The stand of a 90 kg machine has two H-shaped frames. This part is the bar of the H and keeps the two legs square to each other. 600 a year are needed.

Take the middle of its top face as datum, x toward a leg, z up. Each leg is a channel 108 mm wide (y) that opens toward this part. Its lips' outer faces are at x = ±176, the opening between them is 80 wide, and the inner face of its far wall is at x = ±226. Inside each leg a castor's stem and nut come up to z = -74 and must stay clear.

When the machine is pushed sideways, each wheel takes 25 N across. Over the leg's 504 mm that bends each end of this part with up to 13 N m. The stand is used indoors and gets wiped down.

A channel open at the bottom suits this: it is stiff in the plane of the frame and has a flat top to wipe. It is 108 mm wide, flush with the legs, 52 mm deep and 352 mm long between their lips.

In 2 mm sheet its section modulus is about 2.9 cm³, so 13 N m gives 4.5 MPa. Strength is no issue; the depth is there for long welds to the lips.

Lips alone would take all the load at the legs' free edges. The top face therefore runs on as a tongue at each end, 79.4 mm wide and 49.7 mm long. It passes between the lips and stops 0.3 mm from the far wall, where it can be welded. It lies well above the castor's stem.

Material is S235, laser-cut with its tongues in one blank, folded twice, welded to the legs and powder coated with them.

The part in FreeCAD (millimetres):

```python
"""Crossmember."""

import FreeCAD as App
import Part
from FreeCAD import Vector

FRAME = 2
WELD_GAP = 0.3
WIDTH = 456
SIDE_X = WIDTH / 2
LEG_W = 52
LEG_D = 108
LEG_LIP = 14
CROSS_H = 52

length = 2 * (SIDE_X - LEG_W)


def rounded_box(depth, height, radius):
    """Box along X, standing on the crossmember's underside, its long top edges rounded."""
    box = Part.makeBox(length, depth, height, Vector(-length / 2, -depth / 2, -CROSS_H))
    top = height - CROSS_H
    edges = [
        e
        for e in box.Edges
        if abs(e.CenterOfMass.z - top) < 1e-6 and abs(e.CenterOfMass.x) < 1e-6
    ]
    return box.makeFillet(radius, edges)


inside = rounded_box(LEG_D - 2 * FRAME, CROSS_H - FRAME, FRAME)

# tongues that reach into the legs
tongue_l = WIDTH - 2 * (FRAME + WELD_GAP)
tongue_w = LEG_D - 2 * (LEG_LIP + WELD_GAP)
tongues = Part.makeBox(
    tongue_l, tongue_w, FRAME, Vector(-tongue_l / 2, -tongue_w / 2, -FRAME)
)

member = rounded_box(LEG_D, CROSS_H, 2 * FRAME).cut(inside).fuse(tongues).removeSplitter()

result = member
Part.show(result)
```
